Electronics in a sealed plastic drone hull need a way to lose their heat. This part closes a window in the hull's underside, and a unit sits on it inside: a motor speed controller that carries up to 15 A, or a 3 W video transmitter. Each drone has five, so 12,500 a year.

Datum: the window's centre, in the plane of the unit's flat heat plate, x pointing to the window's narrow, outer end, z up, mm. Under a controller x runs out along the arm, under the transmitter across it. The plate covers the sink inward of x = 4. The unit's ear, 2 thick, takes an M3 x 6 screw at x = 9.

The window is 27 long, and 24.1 wide at its inner end, 16.8 at its outer. Round it, at z = -2, runs a ledge, the top of a free-standing wall 33 long, 31 wide narrowing to 22, with 5 corner radii. The wall lines the window like a well down to the hull's skin, at about z = -20 under a controller and -13 under the transmitter. Outside there are salt water, sand and propeller wash, which blows down past the hull and not into the window. No water may pass, at IP67.

At 12,500 a year, thin fins and a shaped flange in one piece point to die casting, in aluminium A380. Electrocoating, a dip paint, keeps the salt off down to the fins' roots, which powder would hardly reach through gaps so narrow; the top face and the thread stay bare, so that the unit touches metal.

The flange is 2 mm thick and ends 0.1 mm inside the ledge's outer edge. It rests about 3 mm on the ledge all round, bedded in sealant. The ledge has no rim, so the fins' roots centre the flange in the window, to about 0.3 mm across and 1 mm along.

Six fins, 14 mm high, hang down in the window. Under a controller their tips end about 4 mm short of the hull's skin, and the arm above shields them from the propeller's wash, so only its eddies cool them. Under the transmitter they stand out of the skin by about 3 mm, but the hull above shields them too. Whether that keeps a controller cool enough at 15 A, and the transmitter at its steady 3 W, is open, and must be measured on a drone before the die is cut. The fins are 1.2 mm thick at the tip and drafted by 1.5 degrees, so the gaps, about 2.5 mm at the root and 3.2 mm at the tip, widen downward and let sand fall out. They grow shorter toward the outer end, as the window does.

The screw's boss merges with the two outermost fins, which feed it and cool it. It is 7.5 mm deep under the flange, and the tapped hole stops 2.5 mm short of its end. A through hole would have been a leak.

CAD program (build123d, mm):

```python
"""Heat sink."""

import math
from build123d import *

SINK_L, SINK_W, SINK_T, SINK_CORNER, SINK_LEDGE, SINK_SCREW, SINK_BOSS = 33, (31, 22), 2, 5, 3, 9, (6, 7.5)
FINS, FIN_PITCH, FIN_T, FIN_H, FIN_DRAFT, FIN_ROOT = 6, 4.4, 1.2, 14, 1.5, 0.5


def slope(degrees):
    return math.tan(math.radians(degrees))


def peg(d, tip, root, draft=0.6):
    """A boss or core pin on the z axis: d across at its tip, and wider by its draft toward its root."""
    way = Plane((0, 0, tip), x_dir=(1, 0, 0), z_dir=(0, 0, root - tip))
    return Solid.make_cone(d / 2, d / 2 + abs(root - tip) * slope(draft), abs(root - tip), way)


def drafted(outline, tip, root, draft=0.6):
    """A boss, rib or core with that outline at its tip, and wider by its draft toward its root."""
    with BuildPart() as prism:
        with BuildSketch(Plane.XY.offset(tip)):
            add(outline)
        extrude(amount=root - tip, taper=-draft)
    return prism.part


def rounded_rectangle(size, corner=0, at=(0, 0)):
    with BuildSketch() as plan:
        with Locations(at):
            Rectangle(*size)
        if corner:
            fillet(plan.vertices(), corner)
    return plan.sketch


def sink_outline(inset):
    """A heat sink's flange, which narrows with the arm."""
    with BuildSketch() as plan:
        x, (wide, narrow) = SINK_L / 2, (w / 2 for w in SINK_W)
        Polygon((-x, -wide), (x, -narrow), (x, narrow), (-x, wide), align=None)
        if inset:
            offset(amount=-inset, kind=Kind.INTERSECTION)
        fillet(plan.vertices(), SINK_CORNER - inset)
    return plan.sketch


def sink_casting():
    """The flange's top face is at z = 0; the fins stand across the x axis."""
    root = FIN_H * slope(FIN_DRAFT)
    with BuildPart() as sink:
        add(drafted(sink_outline(0.1), -SINK_T, 0, 2))
        for k in range(FINS):
            x = FIN_PITCH * (k - (FINS - 1) / 2)
            width = SINK_W[0] + (SINK_W[1] - SINK_W[0]) * (x / SINK_L + 0.5) - 2 * (SINK_LEDGE + FIN_ROOT + 0.3 + root)
            add(drafted(rounded_rectangle((FIN_T, width), 0.5, (x, 0)), -SINK_T - FIN_H, -SINK_T, FIN_DRAFT))
        with Locations((SINK_SCREW, 0)):
            add(peg(SINK_BOSS[0], -SINK_T - SINK_BOSS[1], -SINK_T, 2))
        underside = sink.faces().filter_by(Plane.XY).sort_by(SortBy.AREA)[-2]
        fillet([edge for wire in underside.inner_wires() for edge in wire.edges()], FIN_ROOT)
    return sink.part


with BuildPart() as sink:
    add(sink_casting())
    with Locations((SINK_SCREW, 0)):
        Hole(1.5, SINK_BOSS[1] - 2.5)
        Hole(1.25, SINK_BOSS[1] - 0.5)

result = sink.part
```
